Design the piece that a plug-in power card stands on, four to a card and 8,000 a year. It also clamps the board: it holds in an M4 tapped post on the other side, through a 0.7 mm spring washer and a 4.5 mm hole in the 1.6 mm board. Live screw heads hang 5.5 mm below the board and must stay off whatever the card stands on; rack metal begins at 12 mm. Some cabinets fix the card to an insulating plate by M4 screws that reach 4 mm into this piece from below. The axis is as near as 7.5 mm to the board's guided edge, of which a guide takes 2.5 mm.

The standing face has to lie between 5.5 and 12 mm below the board. A body 8 mm long on the 0.7 mm washer puts it at 8.7, about midway: 3.2 mm past the live heads and 3.3 mm short of the rack.

It is turned from 8 mm hexagon, whose corners clear the guide by 0.4 mm. The 8 mm stud loses 2.3 mm in washer and board and puts 5.7 mm into the post. The relief behind its thread is 1.6 mm wide, so it stays inside that 2.3 mm.

The plate's screw gets 5 mm of thread. In so short a body the drill can go only 1.5 pitches further, which calls for a bottoming tap and leaves 1.3 mm solid below the stud. The usual three pitches would leave 0.3 mm. Free-cutting steel suits these small threads; zinc protects it.

The model, in OpenSCAD:

```openscad
// Foot, drawn upside down: the standing face is on top, at z = 8, and the stud points down from z = 0.

$fn = 96;

PITCH = 0.7;
FOOT_L = 8;
// lengths; the studs are set with thread lock
FOOT_THREAD = 5;
FOOT_STUD = 8;
FOOT_PAST = 1.5;  // pitches drilled past its thread, which a bottoming tap cuts
POST_AF = 8;
MOUTH = 0.3;
RELIEF = [2.9, 1.6];  // behind a stud: diameter, width
length = FOOT_L;
af = POST_AF;
d = 4;
thread = FOOT_THREAD;
stud = FOOT_STUD;
past = FOOT_PAST;
eps = 0.01;

core = (d - PITCH) / 2;
drilled = thread + past * PITCH;
// radius, depth below the top face
bore = [
    [d / 2 + MOUTH, 0],
    [d / 2, MOUTH],
    [d / 2, thread],
    [core, thread],
    [core, drilled],
    [0, drilled + core * tan(20)]
];
corner = af / 2 * tan(30);
neck = RELIEF[0] / 2;
relief = RELIEF[1];
foot = [
    [0, -stud],
    [d / 2 - PITCH, -stud],
    [d / 2, PITCH - stud],
    [d / 2, -relief],
    [neck, -relief],
    [neck, 0]
];

module profile() {
    polygon(concat(
        foot,
        [
            [af / 2, 0],
            [af, corner],
            [af, length - corner],
            [af / 2, length]
        ],
        [for (p = bore) [p[0], length - p[1]]]
    ));
}

intersection() {
    rotate_extrude() profile();

    // hexagon across flats
    translate([0, 0, -stud - eps])
        cylinder(r = af / 2 / cos(30), h = length + stud + 2 * eps, $fn = 6);
}
```
